For moving by crane, a cabinet without its batteries weighs 581 kg and hangs from four M10 lifting eyes, one at the top of each corner post. This part gives the eye its hold and sits inside the post, a folded section of 2 mm sheet whose inner faces are 44 mm apart across the cabinet and 21 mm apart front to back, with inside bends of 2 mm radius; the eye stands in the middle of that space, and nothing may remain above the post's end once it is unscrewed. A stiff frame can hang on two opposite eyes alone, so each must bear 581 × 9.81 / 2 = 2,850 N straight up; 3,200 parts are needed a year.

An M10 thread has a pitch of 1.5 mm, so the post's own 2 mm sheet would hold little more than one turn. I put a solid block into the post instead, laser-cut from 10 mm S235, tapped M10 right through and welded to the post's walls.

Ten millimetres gives between six and seven turns. If only half of the thread's cylinder carries, the shear stress is 2,850 / (π × 10 × 10 × 0.5) = 18 MPa, which is low for this steel. The eye itself is the weaker part: a common M10 eye bolt to DIN 580 is rated at 230 kg straight up, and two eyes alone would carry 581 / 2 = 291 kg each. The cabinet must therefore be lifted with high-tensile M10 eyes rated at 300 kg or more straight up.

The outline is 43.5 × 20.5 mm, 0.5 mm less each way than the space between the walls. A block of the full 44 × 21 mm would have no play, and wouldn't enter a post that is folded a few tenths of a millimetre tight. With a gap of 0.25 mm a side the block still locates itself, and its edges lie close enough to the sheet for the weld to fill the gap. Its corners have a radius of 3 mm and so stay clear of the post's 2 mm bends. The upper face is flat and is set level with the post's end. The block is the same from either side and fits all four posts.

The model, in FreeCAD:

```python
"""Post cap."""

import FreeCAD as App
import Part
from FreeCAD import Vector

FRAME_T = 2
POST_W, POST_D = 48, 25
CAP_T = 10
CAP_PLAY = 0.5  # in all, each way: the post may be folded a little tight

w, d = POST_W - 2 * FRAME_T - CAP_PLAY, POST_D - 2 * FRAME_T - CAP_PLAY
cap = Part.makeBox(w, d, CAP_T, Vector(-w / 2, -d / 2, -CAP_T))
cap = cap.makeFillet(3, [e for e in cap.Edges if e.BoundBox.ZLength > CAP_T / 2])
cap = cap.cut(Part.makeCylinder(10 / 2, CAP_T, Vector(0, 0, -CAP_T)))

result = cap
Part.show(result)
```
